- The plate from which a drone's camera gimbal hangs; 200 a year, used outdoors.
- Datum: pan axis and plate underside; x across, y back (mm).
- Eight rubber dampers at x ±82.5, y ±47.5 and ±70.5. Each has a 7 mm neck grooved for a 2 mm plate at z 0-2, and a 15 mm body above.
- On top: the pan housing, 70 x 74, with M2.5 screws from above at (±30.5, ±32.5).
- Below: the slip ring's 24 mm neck, with M2.5 threads on a 17 mm circle at 30°, 150° and 270°.
- An 8 mm shaft turns through the centre. Wires in a 5 mm sleeve come up at y 8.2 and run back to a circuit board.
- That board, 30 x 22.4 centred on y 23.7, lies just above the plate and must be reached from below. Its cover has M2.5 screws at (±23, 23.7).
- Load: 60 N in a hard landing, 15 N a corner.

The dampers need 2 mm of plate and the threads need more, so the carrier has two thicknesses: 6 mm in the middle and 2 mm pads at the corners. Both come from one piece of 6061 plate, routed flat and tapped in a jig.

The thick part stops at x 73, 2 mm short of the dampers' bodies. Counting only the 9 mm edge there as the pad's root, 15 N at 9.5 mm gives about 24 MPa.

A 37 x 22.8 mm opening gives access to the board. A trough 4 mm deep leads the wires to it from the sleeve's hole, under the pan housing. The slip ring's screws are sunk 3 mm, so the housing sits flat above them. The shaft has a 9 mm hole. Fourteen further windows take out weight between the screw positions. Four 2.7 mm holes stand near the corners.

The model, in CadQuery:

```python
"""Carrier."""

from math import cos, radians, sin, tan
import cadquery as cq

SIDES = (1, -1)
CORNERS = [(1, 1), (-1, 1), (-1, -1), (1, -1)]
CLEAR = {2: 2.2, 2.5: 2.7, 3: 3.2, 4: 4.3}
RAIL_X = 77.5
MOUNT_Y = 59
MOUNT_OUT = 5
PAD_T = 2
PAD = [(16.5, 10, 3), (6, 20, 3)]
DAMPER_Y = 11.5
DAMPER_NECK = 7
CARRIER_T = 6
CARRIER_W = 130
CARRIER_L = 104
PAN_BASE = (70, 74)
PAN_BASE_HOLES = (61, 65)
NECK_PCD = 17
SLIP_LEAD_Y = 8.2
DRUM_H = 26
DRUM_SCREWS = (30, 150, 270)
SHAFT_D = 8
BUSH_HOLE = 4.5
BOX_L = DRUM_H - 0.6
DRIVER = (30, BOX_L - 3, 1)
DRIVER_PLAY = 0.2
PAN_DRIVER_Y = 23.7
HATCH_W = 37
HATCH_SCREW_X = 23


def outline(points):
    """A closed wire through (u, v) corners; a third number rounds that corner."""
    corners, ends = [cq.Vector(*p[:2]) for p in points], []
    for k, (corner, point) in enumerate(zip(corners, points)):
        back = (corners[k - 1] - corner).normalized()
        on = (corners[(k + 1) % len(corners)] - corner).normalized()
        cut = point[2] / tan(back.getAngle(on) / 2) if len(point) > 2 else 0
        ends.append((corner + back * cut, corner + on * cut, cut))
    wire = cq.Workplane("XY").moveTo(ends[0][1].x, ends[0][1].y)
    for start, end, cut in ends[1:] + ends[:1]:
        wire = wire.lineTo(start.x, start.y)
        if cut:
            wire = wire.tangentArcPoint((end.x, end.y), relative=False)
    return wire.close()


def halved(points):
    """The right half of an outline, and its mirror image."""
    return points + [(-u, *rest) for u, *rest in points[::-1]]


def quartered(points):
    """A quarter of an outline, mirrored both ways."""
    return halved([(u, -v, *r) for u, v, *r in points[::-1]] + points)


def polar(radius, angle):
    return (radius * cos(radians(angle)), radius * sin(radians(angle)))


def windows(centres, width, height, radius):
    """Cutters for rounded rectangular openings through the carrier."""
    return (
        cq.Workplane("XY")
        .pushPoints(centres)
        .rect(width, height)
        .extrude(CARRIER_T)
        .edges("|Z")
        .fillet(radius)
    )


PADS = [(sx * (RAIL_X + MOUNT_OUT), sy * MOUNT_Y) for sx, sy in CORNERS]
NECK_HOLES = [polar(NECK_PCD / 2, a) for a in DRUM_SCREWS]
PAN_BASE_SCREWS = [(sx * PAN_BASE_HOLES[0] / 2, sy * PAN_BASE_HOLES[1] / 2) for sx, sy in CORNERS]
HATCH_SCREWS = [(s * HATCH_SCREW_X, PAN_DRIVER_Y) for s in SIDES]

w, h = CARRIER_W / 2, CARRIER_L / 2
carrier = (
    outline(quartered([(w, h - 10, 3.5), (w + 8, h), (w + 8, h + 9, 2), (w - 2, h + 9, 3), (30, h - 4, 3), (24, PAN_BASE[1] / 2, 3.5)]))
    .extrude(CARRIER_T)
    .cut(windows([(s * 54.5, y) for s in SIDES for y in (-30, -10, 10, 30)], 14, 16, 3.5))
    .cut(windows([(sx * 40, sy * 19) for sx, sy in CORNERS], 8, 33, 3.5))
    .cut(windows([(s * 23.5, -9) for s in SIDES], 16, 30, 4))
    .cut(windows([(0, PAN_DRIVER_Y)], HATCH_W, DRIVER[1] + 2 * DRIVER_PLAY, 3.3))
)

pad = (
    outline(quartered(PAD))
    .pushPoints([(0, s * DAMPER_Y) for s in SIDES])
    .circle(DAMPER_NECK / 2)
    .extrude(PAD_T)
)
for x, y in PADS:
    carrier = carrier.union(pad.translate((x, y, 0)))

carrier = (
    carrier.copyWorkplane(cq.Workplane("XY", origin=(0, 0, CARRIER_T)))
    .rarray(94, 94, 2, 2)
    .hole(CLEAR[2.5])
    .pushPoints([(0, 0)])
    .hole(SHAFT_D + 1)
    .pushPoints([(0, SLIP_LEAD_Y)])
    .hole(BUSH_HOLE)
    .pushPoints(NECK_HOLES)
    .cboreHole(CLEAR[2.5], 5, 3)
    .pushPoints(PAN_BASE_SCREWS + HATCH_SCREWS)
    .hole(2.5)
    .pushPoints([(0, 13)])
    .slot2D(15, 7, 90)  # cable trough
    .cutBlind(PAD_T - CARRIER_T)
)

result = carrier
```
